- Cross member that joins two wheel drives and a castor, and rocks under a robot's chassis by less than 2° each way.
- Datum: middle of the beam on the pivot line; x across, y up, mm.
- Pivot: a plain bush at each end for a 6 mm journal, 4 long; the bushes' inner faces are at x = ±149.3. Load 70 N each, 200 N in knocks.
- Drives: flat faces 7.5 behind the pivot line, x = 125 to 149 and the mirror of it, 30 high. M5 threads at (131.5, 10), (142.5, -10), (-131.5, -10), (-142.5, 10); fixed 4 mm dowels, standing out 3, at the same points with y reversed.
- Castor arms: two, 10 thick, at x = ±19, their square ends 6 ahead of the pivot line, M5 threads at y = ±10. The castor pushes up with 30 N, 90 N in knocks, 127 ahead of the pivot.
- 3,000 a year, in dusty halls.

The loads are small, so the joints set the section. A drawn 6061-T6 bar of 30 x 15 mm gives the drives their full face and leaves 4.5 mm of wall on either side of a 6 mm pivot bore. Only the ends, grooves and holes need milling.

At 298 mm long, the beam has 0.3 mm of play at each bush. The end bores are reamed to 5.97 mm, so hardened 6 mm pins press in and serve as journals; both are reamed in one jig to keep them in line.

Each castor arm stands in a groove 10.2 mm wide and 1.5 mm deep. It keeps the arm square while two screws, 20 mm apart, take the bending. The dowel holes are 4.1 mm, a close slip fit that places the drives.

CAD program (CadQuery, mm):

```python
"""Bogie beam."""

import cadquery as cq

CLEAR = {3: 3.4, 4: 4.5, 5: 5.5, 6: 6.6}  # ISO 273, medium
LEAD_IN = 0.5
MOTOR_X = 125
BRACKET_T = 24
BRACKET_SCREWS = [(10, 6.5), (-10, 17.5)]  # threads in the front face of the drive at +x: height above the pivot line, and distance outward from MOTOR_X
BRACKET_DOWELS = [(-y, z) for y, z in BRACKET_SCREWS]
DOWEL_SLIP_D = 4.1
ARM_T = 10
CASTOR_BOLTS = 38
BEAM_T = 15
BEAM_H = 30
BEAM_L = 2 * (MOTOR_X + BRACKET_T)
PIVOT_D = 6
PIVOT_IN = 15.5
PIVOT_SEAT_D = PIVOT_D - 0.03  # undersize reamer
BOGIE_ARM_X, BOGIE_ARM_PITCH, GROOVE_W, GROOVE_DEPTH = CASTOR_BOLTS / 2, 20, ARM_T + 0.2, 1.5  # each arm stands in a groove of the beam, on two screws


def corners(x, y):
    return [(sx * x, sy * y) for sy in (1, -1) for sx in (1, -1)]


BEAM_SCREWS, BEAM_DOWELS = ([(s * (MOTOR_X + z), s * y) for s in (1, -1) for y, z in spots] for spots in (BRACKET_SCREWS, BRACKET_DOWELS))
BOGIE_ARM_SCREWS = corners(BOGIE_ARM_X, BOGIE_ARM_PITCH / 2)

grooves = (
    cq.Workplane("XY", origin=(0, 0, -BEAM_T / 2))
    .pushPoints([(s * BOGIE_ARM_X, 0) for s in (1, -1)])
    .box(GROOVE_W, BEAM_H, GROOVE_DEPTH, centered=(True, True, False))
)

beam = (
    cq.Workplane("XY")
    .box(BEAM_L, BEAM_H, BEAM_T)
    .cut(grooves)
    .edges("|Y").edges("<Z").edges("not (<X or >X)")
    .chamfer(LEAD_IN)
)
for d, spots in ((CLEAR[5], BEAM_SCREWS + BOGIE_ARM_SCREWS), (DOWEL_SLIP_D, BEAM_DOWELS)):
    beam = beam.faces(">Z").workplane(origin=(0, 0, 0)).pushPoints(spots).hole(d)
for end in (">X", "<X"):
    beam = (
        beam.faces(end)
        .workplane(origin=(0, 0, 0))
        .cskHole(PIVOT_SEAT_D, PIVOT_SEAT_D + 2 * LEAD_IN, 90, depth=PIVOT_IN + 1)
    )

result = beam
```
